Two bar lamps light a belt under two cameras. A window in the end of the machine faces them, and this screen stands between.

Datum: x from the axis of the belt's end roller into the machine, z up from the belt's surface.

- Lamp centres: x 50 and 215, both at z 133. The far lamp is turned toward the window; its lit face runs from x 199, z 131 to x 220, z 118. Camera lenses: both at x 132, z 243, facing down, 150 mm either side of the belt's middle.
- Window: x -460, from z -35 to 265.
- Keep direct lamp glare from the window, and window light from the lenses, as far as practical.
- Two upright brackets have inner faces 702 mm apart. Each has two holes for M5 screws, at x 16 and z 123 and 183, driven from outside. The brackets are screwed to the screen first and go in with it; the lamps follow.
- Belt guards reach z 43; parts up to 30 mm high pass below the screen.
- It must not throw reflections onto the belt.
- It carries only itself. 30 a year.

Sight lines set the height. At x 0, lines from the near lamp to the window cross between z 117 and 146, those from the far lamp between 79 and 175, and those from the lenses between 181 and 248. A screen from z 83 to 243 stops most of them. These lines start from the lamps' centres; the far lamp's lit face reaches down to z 118, so the lowest 45 mm or so of the window still sees part of it. To hide it, take the lower edge down to z 68, which still clears the guards by 25 mm. The top 22 mm of the window looks over the screen, but from above the lenses' downward faces, so its light can't enter them. As drawn, the lower edge stays 40 mm above the guards.

It is one strip of 1.5 mm 5052 aluminium, laser cut and folded into a shallow channel 702 mm long, 160 mm high and 26 mm deep. The two end flanges stiffen the ends and lie against the brackets. Each has two 6.4 mm holes for M5 clinch nuts, so the screws go in from outside and nobody has to hold a nut inside the channel. Matt black powder coat keeps reflections off the belt. The piece weighs about 0.5 kg.

The part in build123d (millimetres):

```python
"""Lamp shroud. x and z are the machine's own, 460 and 697 more than the brief's; y runs from the middle of the belt."""

import math
from build123d import *

HALF = 435
POST = 80
Y_POST = HALF - POST
INOX = 1.5
SIDE_PLAY = 1  # between each bracket and the frame's post beside it; a shim takes it up
RAIL_OUT = Y_POST - SIDE_PLAY
BRACKET_T = 3
LAMP_HALF = RAIL_OUT - BRACKET_T
SHROUD_X, SHROUD_Z, SHROUD_SCREWS = 460, (780, 940), [(476, 820), (476, 880)]
CUT = Mode.SUBTRACT


def outline(points, radius=0):
    """A polygon as a sketch, its corners rounded."""
    with BuildSketch() as sketch:
        with BuildLine():
            Polyline(*points, close=True)
        make_face()
        if radius:
            fillet(sketch.vertices(), radius)
    return sketch.sketch


def oblong(x0, x1, y0, y1):
    return [(x0, y0), (x1, y0), (x1, y1), (x0, y1)]


def centred(w, h, at=(0, 0)):
    return oblong(at[0] - w / 2, at[0] + w / 2, at[1] - h / 2, at[1] + h / 2)


def wall(plane, points, t, radius=0, mode=Mode.ADD):
    """An outline on a plane, extruded by t."""
    extrude(plane * outline(points, radius), amount=t, dir=plane.z_dir, mode=mode)


def pierce(plane, points, d, reach, slot=0, angle=0):
    """Holes, or slots that are so much longer, cut to both sides of a plane."""
    with BuildSketch(plane) as sketch:
        with Locations(*points):
            SlotOverall(d + slot, d, rotation=angle) if slot else Circle(d / 2)
    extrude(sketch.sketch, amount=reach, both=True, mode=CUT)


def fold(plane, a, b, angle, t, r=0):
    """A bend on the edge a-b of the sheet that lies on plane, right of a-b; positive toward the plane's z.
    Gives the plane of the next wall: origin amid the edge, x along it, y outward."""
    r = r or t
    a, b = plane.from_local_coords(a), plane.from_local_coords(b)
    edge = Plane((a + b) / 2, b - a, plane.z_dir)
    lift = r + t if angle > 0 else -r
    section = edge * (Plane.XZ * outline(centred((b - a).length, t, (0, t / 2))))
    revolve(section, Axis(edge.origin + edge.z_dir * lift, edge.x_dir * math.copysign(1, angle)), abs(angle))
    return Plane(edge.location * Pos(0, 0, lift) * Rot(angle, 0, 0) * Pos(0, 0, -lift))


def folded(plane, points, widths, t, r=0):
    """A strip bent along the corner points of a section, its metal on their left; one width, or one at each point."""
    r, points = r or t, [Vector(p) for p in points]
    widths = widths if isinstance(widths, list) else [widths] * len(points)
    runs = [b - a for a, b in zip(points, points[1:])]
    turns = [0, *(math.degrees(math.atan2(a.cross(b).Z, a.dot(b))) for a, b in zip(runs, runs[1:])), 0]
    backs = [(r + t * (turn > 0)) * math.tan(math.radians(abs(turn) / 2)) for turn in turns]
    spans = [(backs[k], run.length - backs[k + 1]) for k, run in enumerate(runs)]
    halves = [[(widths[k] + (widths[k + 1] - widths[k]) * s / run.length) / 2 for s in spans[k]] for k, run in enumerate(runs)]
    faces = []
    for k, run in enumerate(runs):
        (s0, s1), (w0, w1) = spans[k], halves[k]
        faces.append(Plane(plane.from_local_coords(points[k]), plane.z_dir, plane.y_dir * run.X - plane.x_dir * run.Y))
        wall(faces[k], [(-w0, s0), (w0, s0), (w1, s1), (-w1, s1)], t)
        if turns[k + 1]:
            w = min(w1, halves[k + 1][0])
            fold(faces[k], (-w, s1), (w, s1), turns[k + 1], t, r)
    return faces


half, back = LAMP_HALF, SHROUD_X + 26
with BuildPart() as shroud:
    folded(Plane.XY.offset(sum(SHROUD_Z) / 2), [(back, half), (SHROUD_X, half), (SHROUD_X, -half), (back, -half)], SHROUD_Z[1] - SHROUD_Z[0], INOX)
    pierce(Plane.XZ, SHROUD_SCREWS, 6.4, half)

result = shroud.part
```
